- Holds a round housing, 280 mm in diameter, against a plastic saddle on an underwater vehicle. Two straps share a housing of up to 30 kg, which may hang in them on deck.
- Datum: the housing's axis, y toward the saddle.
- Between strap and housing lies a rubber liner 3 mm thick, to be squeezed to 2.5 mm. No metal may touch the housing.
- The saddle, 30 mm wide, has a horn on each side. Each horn offers a heel at y 75, from x 176 to x 188; inward of that its face falls away.
- M8 bolts at x 166 each side, 960 N each, with stiff pads over the strap that reach in to x 147.5.
- Sea water, 20 m; removed for service.
- Four a year.

Strip suits a part that is bent round a cylinder and pulled along its length. It is 316, 30 x 2 mm, as wide as the saddle, with edges rounded to 0.5 mm so that they don't cut the liner.

The inside radius is 140 + 2.5 = 142.5 mm. The strap runs half round, then straight for 75 mm to each foot. The feet turn outward with a 3 mm inside radius and end at x 188, flush with the horns.

Each foot touches only the heel, so the bolt works as a lever. With the heel's middle at x 182 and the strap's leg at x 143.5, a bolt force of 960 N pulls the leg with 960 x 16 / 38.5 = 400 N. A hanging housing asks 75 N of each leg. The pull in the leg is 400 / 60 = 7 MPa. The bend sees more: 400 N, 4 mm from the pad's edge, gives about 80 MPa. The liner sees only 0.09 MPa.

That is too little to squeeze a 3 mm liner to 2.5 mm. Solid rubber of 60 Shore has a modulus of about 4 MPa and gives by 3 x 0.09 / 4 = 0.07 mm at most. A 3 mm liner would so stay 0.43 mm too thick, and hold the inner end of each foot about 0.7 mm short of its place. A wider strap would bring its bends under the pads. The liner's designer is therefore asked for 2.5 mm sheet, which fills the room between strap and housing; the bolts keep their 960 N. This departs from the brief's 3 mm, so the lead engineer has to agree to it.

The 9 mm holes are drilled after bending, in a jig, so that both meet their bolts.

The part in build123d (millimetres):

```python
"""Strap."""

from math import radians, tan
from build123d import *

CLEAR = {3: 3.4, 4: 4.5, 5: 5.5, 6: 6.6, 8: 9, 10: 11}
POINT = tan(radians(31))  # 118 degree drill
HULL_D = 280
HULL_R = HULL_D / 2
HORN_X = 188
HORN_Y = 75
STRAP_BOLT_X = 166
STRAP_W = 30
STRAP_T = 2
STRAP_BEND = 3
LINER_GAP = 2.5  # for a liner of 2.5 sheet, which the strap hardly squeezes
STRAP_EDGE = 0.5  # the strip is rolled with round edges
BOTTOM = (Align.CENTER, Align.CENTER, Align.MIN)
UP = (0, 0, 1)


def drill(at, along, d, depth, point=False):
    with Locations(Plane(at, z_dir=along)):
        Cylinder(d / 2, depth, align=BOTTOM, mode=Mode.SUBTRACT)
        if point:
            with Locations((0, 0, depth)):
                Cone(d / 2, 0, d / 2 * POINT, align=BOTTOM, mode=Mode.SUBTRACT)


def folded(points, thickness, radius, side, plane):
    """The section of a bent strip: points are the corners of one face, and the metal lies on that side of them."""
    with BuildSketch(plane) as sketch:
        with BuildLine() as line:
            Polyline(points)
            for a, b, c in zip(points, points[1:], points[2:]):
                left = (b[0] - a[0]) * (c[1] - b[1]) > (b[1] - a[1]) * (c[0] - b[0])
                corner = line.vertices().sort_by_distance((*b, 0))[0]
                fillet(corner, radius + thickness * (left == (side == Side.LEFT)))
            offset(amount=thickness, side=side)
        make_face()
    return sketch.sketch


inner = HULL_R + LINER_GAP
with BuildPart() as part:
    with BuildSketch():
        Circle(inner + STRAP_T)
        Circle(inner, mode=Mode.SUBTRACT)
        split(bisect_by=Plane.XZ, keep=Keep.TOP)
        add(folded([(inner, 0), (inner, HORN_Y), (HORN_X, HORN_Y)], STRAP_T, STRAP_BEND, Side.RIGHT, Plane.XY))
        add(folded([(-inner, 0), (-inner, HORN_Y), (-HORN_X, HORN_Y)], STRAP_T, STRAP_BEND, Side.LEFT, Plane.XY))
    extrude(amount=STRAP_W, dir=UP)
    rims = part.edges().group_by(Axis.Z)
    fillet([edge for edge in rims[0] + rims[-1] if edge.length > 2 * STRAP_T], STRAP_EDGE)
    for x in (-STRAP_BOLT_X, STRAP_BOLT_X):
        drill((x, HORN_Y, STRAP_W / 2), (0, -1, 0), CLEAR[8], STRAP_T)

result = part.part
```
